- Left wall of a drawer box that holds 10 kg; 60,000 a year.
- Datum: its front end and lower edge.
- Drawer front: two cam bolts reach 34 mm into this part at heights 54 and 150, and a 6 mm dowel enters 18 mm at 102.
- Drawer bottom: a 6 mm panel, underside 12 up, reaching 5.3 mm into the inner face.
- Drawer back: 12 thick, centred 382 behind the front end, held by 4 mm countersunk screws at heights 44 and 140.
- Slide: a 400 mm steel rail under the lower edge, with 3.5 x 9.5 screws at 38, 166 and 358 that enter 8 mm. It takes a 12 mm wall.
- Headroom is 206 above the lower edge, and the drawer lifts about 18 to unhook.
- A child on the open drawer puts 133 N on the front joint and pulls the slide's tail down with 360 N, 31 mm behind the last screw.
- Parents assemble it with a screwdriver.

With screws, bolts and a dowel all entering the edges of a 12 mm wall, I choose plywood, which splits less readily there than MDF.

At 180 high the wall still clears the headroom by about 8 mm when the drawer is lifted. It is 400 long, the length of the slide.

The cam bores open on the outer face, out of sight with the drawer shut, and leave 2.3 mm of board, so the inside stays smooth. The groove for the bottom is 6.4 wide and 6 deep, half the thickness. It runs the full length, so one straight cut makes it. The slide's pilots are 9 deep and stop 3 mm below it.

The wall is sawn, grooved, drilled, bored in its front end and lower edge, and painted, with its long edges rounded 1.5.

One doubt remains: the rear slide screw has only 8 mm of thread against a pull of 360 N or more. That needs a test.

The model, in FreeCAD:

```python
"""Left drawer side."""

import FreeCAD as App
import Part
from FreeCAD import Vector

PANEL = 18
EASE = 1.5
GRID = 32
FRONT_T = 16  # thickness of the drawer front
SLIDE_L = 400
BOX_H = 180
BOX_T = 12
BOX_DOWEL_Z, BOX_SCREW_ZS, BOX_BACK_Y = 102, (44, 140), SLIDE_L - 18
BOX_CAM_ZS = (BOX_DOWEL_Z - 1.5 * GRID, BOX_DOWEL_Z + 1.5 * GRID)
GROOVE_W = 6.4
BOX_GROOVE_Z, BOX_GROOVE_D = 12, 6
SLIDE_Y = FRONT_T + 1
SLIDE_SCREW_YS = (37, 165, 357)
CAM_D = 15
CAM_SET = 34
BOLT_HOLE = 7
CAM_DEPTH, CAM_PLAY = {PANEL: 13.5, BOX_T: 9.5}, 0.2
SMALL_DOWEL_D = 6
DOWEL_L = 30
DOWEL_IN = 12
MEMBER_SCREW_L = 9.5
PILOT = {3.5: 2.5, 4: 2.8, 4.2: 3, 5: 3.5, 8: 6}  # by the screw's diameter
CLEAR = {3.5: 4, 4: 4.5, 4.2: 5, 5: 5.5}
HEAD = {3.5: 7, 4: 8, 5: 10}
DOWEL_EDGE = DOWEL_L - DOWEL_IN + 1

X, Y, Z = Vector(1, 0, 0), Vector(0, 1, 0), Vector(0, 0, 1)

side = Part.makeBox(BOX_T, SLIDE_L, BOX_H, Vector(-BOX_T / 2, 0, 0))
long_edges = [e for e in side.Edges if abs(e.tangentAt(e.FirstParameter).y) > 0.99]
side = side.makeFillet(EASE, long_edges)

# Groove for the bottom, in the inner face
groove = Part.makeBox(
    2 * BOX_GROOVE_D, SLIDE_L, GROOVE_W,
    Vector(BOX_T / 2 - BOX_GROOVE_D, 0, BOX_GROOVE_Z),
)
side = side.cut(groove)

# Cam seats: the bolts' holes in the front edge, and the cams' bores in the outer face
for z in BOX_CAM_ZS:
    side = side.cut(Part.makeCylinder(BOLT_HOLE / 2, CAM_SET, Vector(0, 0, z), Y))
    side = side.cut(
        Part.makeCylinder(
            CAM_D / 2, CAM_DEPTH[BOX_T] + CAM_PLAY, Vector(-BOX_T / 2, CAM_SET, z), X
        )
    )

# Dowel in the front edge
side = side.cut(
    Part.makeCylinder(SMALL_DOWEL_D / 2, DOWEL_EDGE, Vector(0, 0, BOX_DOWEL_Z), Y)
)

# Countersunk screws into the back
for z in BOX_SCREW_ZS:
    head = Vector(-BOX_T / 2, BOX_BACK_Y, z)
    side = side.cut(Part.makeCylinder(CLEAR[4] / 2, BOX_T, head, X))
    side = side.cut(Part.makeCone(HEAD[4] / 2, 0, HEAD[4] / 2, head, X))

# Pilots for the slide's screws, from below
for y in SLIDE_SCREW_YS:
    side = side.cut(
        Part.makeCylinder(
            PILOT[3.5] / 2, MEMBER_SCREW_L - 0.5, Vector(0, SLIDE_Y - FRONT_T + y, 0), Z
        )
    )

result = side
Part.show(result)
```
